A Peltier module of 40 x 40 mm gives off up to 52 W, which this part must pass to air blown up by a 60 mm fan and let out to the left and right. With the centre of the module's lower face as origin (x right, y back, z up, mm), two M4 clamp screws at (±25, 0) pull 770 N each through insulating bushes with a 6 mm shank, 3.8 long, and 9 mm flanges; the threaded stubs above them come down to z −1.2, four hanging posts end at z −3.5 at (±25, ±37.5) and take 2.9 mm screws, and the fan's outlet is at z −39.2. A thermal switch, 20 x 7.7 x 3.7, must lie on top in front of the module, a circuit board begins at y −43, and 3,000 are needed a year.

The air leaves sideways, so every fin can run the same way and the part can be a 6063 extrusion, sawn to 80 mm. Twelve fins, 28 mm tall and 1.8 mm thick at the root, give 12 x 2 x 28 x 80 = 54,000 mm² of surface. They end 3.7 mm above the fan. They also stiffen the base along the line of the clamp screws.

The middle channel is 11.2 mm wide, for the 9 mm bush flanges. Outside the last fins the base is bare, so the post screws can be reached.

The stubs come lower than the module, so the module sits on a pad 3.5 mm above the 4 mm base. The pad is extruded as a rib, milled back to 40 mm at both ends and skimmed flat. The base is 0.2 mm thicker than the bush shank is long, so the flange carries the load. In front of the pad, 21 mm of base seats the switch.

CAD program (CadQuery, mm):

```python
"""Heat sink. The origin is the centre of the base's top, 3.5 mm below the brief's, which is on the module's lower face."""

import cadquery as cq

MODULE = 40
PAD, PAD_H, SINK_L, SINK_W, SINK_T = MODULE, 3.5, 80, 82, 4
FINS, FIN_FIRST, FIN_PITCH, FIN_H, FIN_ROOT, FIN_TIP = 6, 6.5, 5, 28, 1.8, 1.2  # fins on each side of the screws' channel
CLAMP_X = 25
BUSH_D = 6
SINK_SCREWS = [(x, y) for x in (-CLAMP_X, CLAMP_X) for y in (-37.5, 37.5)]
FIN_YS = [side * (FIN_FIRST + k * FIN_PITCH) for side in (-1, 1) for k in range(FINS)]


def sink_section(skim=0):
    """The extruded section, about the top of its base; skim is stock on the module's seat."""
    fins = [p for y in sorted(FIN_YS) for p in ((y - FIN_ROOT / 2, -SINK_T), (y - FIN_TIP / 2, -SINK_T - FIN_H), (y + FIN_TIP / 2, -SINK_T - FIN_H), (y + FIN_ROOT / 2, -SINK_T))]
    top = [(SINK_W / 2, -SINK_T), (SINK_W / 2, 0), (PAD / 2, 0), (PAD / 2, PAD_H + skim)]
    outline = [*fins, *top, *[(-y, z) for y, z in top[::-1]]]
    return cq.Sketch().polygon([*outline, outline[0]]).vertices("not >Y").fillet(0.5).reset()


section = sink_section()
sink = cq.Workplane("YZ").placeSketch(section).extrude(SINK_L / 2, both=True)

# the rib is milled back to the module's size
sink = sink.cut(
    cq.Workplane("XY")
    .pushPoints([(-SINK_L / 2, 0), (SINK_L / 2, 0)])
    .rect(SINK_L - PAD, SINK_W)
    .extrude(PAD_H)
)

sink = (
    sink.copyWorkplane(cq.Workplane("XY"))
    .pushPoints([(-CLAMP_X, 0), (CLAMP_X, 0)])
    .hole(BUSH_D + 0.2, SINK_T)
    .copyWorkplane(cq.Workplane("XY"))
    .pushPoints(SINK_SCREWS)
    .hole(2 * 1.7, SINK_T)
)

result = sink
```
